In a wafer robot, a flat band of nine leads loops from the fixed frame to a lifting carriage. Two of these pieces close on the band at each of its ends, so a robot has four: 800 a year.

- Leads, side by side and touching, diameters in order: 3, 3, 4, 4, 2.4, 6, 6, 6, 3 mm. Some are cables, two are soft suction tubes.
- Carriage end: a vertical face 15 mm high with two M4 threads, 47 mm apart and centred on the band.
- Frame end: the same spacing, but only one thread. The other screw passes beside the plate and needs a nut.
- Room: 60 mm across the band, 30 mm out from the mounting face.
- The carriage moves 300 mm at 500 mm/s. Leads must not creep, and tubes must stay open.
- Clean room; no sharp edges on the jackets.

Nine leads of four diameters have to be gripped equally, so each gets its own depth. Each half has a flat-bottomed groove per lead, as wide as the lead and 0.2 mm shallower than its radius. Closed, the pair squeezes every lead by 0.4 mm, whether it is 2.4 or 6 mm thick.

The grooves follow the given order without ribs between them, 37.4 mm in all. Turned over, the same piece fits the other side of the band, because the order across the band stays the same. One shape therefore serves all four places.

The body is 56 x 15 x 10 mm. Two plain 4.5 mm holes, 47 mm apart, let a screw go through both halves into a thread or a nut. Behind the deepest groove 7.2 mm remains, which keeps the middle of the clamp from bowing.

Printed PA12 needs no tool for the stepped grooves, and it is softer on jackets than metal.

Square groove ends would press sharp edges into the squeezed jackets, just where these leave the clamp on its upper and lower faces. The grooves' floors and the two outer walls are therefore rounded there to 0.5 mm, which leaves 14 mm of each groove at full grip. The ends of the steps between grooves stay square, because the round jackets pass them with at least 0.3 mm to spare.

The part in OpenSCAD (millimetres):

```openscad
// Harness clamp.

$fn = 96;

LEADS = [  // side by side in the flat band, from the outside in
    3,    // right home
    3,    // left home
    4,    // right tube
    4,    // left tube
    2.4,  // earth
    6,    // turn
    6,    // left motor
    6,    // right motor
    3     // turn home
];
CLAMP_W = 56;
CLAMP_T = 10;
CLAMP_H = 15;
CLAMP_SCREWS = [[-23.5, 0], [23.5, 0]];
CLAMP_SQUEEZE = 0.2;  // of each half on a cable
CLAMP_ROUND = 0.5;  // radius at the grooves' ends, where the jackets leave
CLEAR = 4.5;  // M4 clearance hole
eps = 0.01;

last = len(LEADS) - 1;

// The total width of the first n leads.
function sum(n) = n == 0 ? 0 : sum(n - 1) + LEADS[n - 1];

band = sum(len(LEADS));

// Where lead k's lane starts, from the band's middle.
function lane(k) = sum(k) - band / 2;

function depth(k) = LEADS[k] / 2 - CLAMP_SQUEEZE;

// A lane runs slightly into a neighbour that is at least as deep.
function lap(k, neighbour) =
    neighbour >= 0 && neighbour <= last && LEADS[neighbour] >= LEADS[k] ? eps : 0;

// A groove's section along its cable, rounded where its floor or side meets the upper and lower faces.
// The floor or side lies on the y axis, with the plastic toward +x.
module round_ends(back) {
    r = CLAMP_ROUND;
    end = CLAMP_H / 2 + eps;
    inner = CLAMP_H / 2 - r;
    steps = $fn / 4;
    polygon(concat(
        [[-back, -end], [r, -end]],
        [for (i = [0:steps]) let (a = 270 - 90 * i / steps) [r + r * cos(a), -inner + r * sin(a)]],
        [for (i = [0:steps]) let (a = 180 - 90 * i / steps) [r + r * cos(a), inner + r * sin(a)]],
        [[r, end], [-back, end]]
    ));
}

module groove(k) {
    before = lap(k, k - 1);
    after = lap(k, k + 1);
    translate([lane(k) - before, depth(k), 0])
        rotate([90, 0, 90])
            linear_extrude(height = LEADS[k] + before + after)
                round_ends(depth(k) + eps);
}

module outer_wall(k) {
    translate([band / 2, 0, 0])
        rotate([90, 0, 0])
            linear_extrude(height = 2 * depth(k), center = true)
                round_ends(eps);
}

difference() {
    translate([-CLAMP_W / 2, 0, -CLAMP_H / 2])
        cube([CLAMP_W, CLAMP_T, CLAMP_H]);

    for (p = CLAMP_SCREWS)
        translate([p[0], -eps, p[1]])
            rotate([-90, 0, 0])
                cylinder(d = CLEAR, h = CLAMP_T + 2 * eps);

    for (k = [0:last])
        groove(k);

    // the outer walls; the steps between grooves stay clear of the round jackets
    mirror([1, 0, 0])
        outer_wall(0);
    outer_wall(last);
}
```
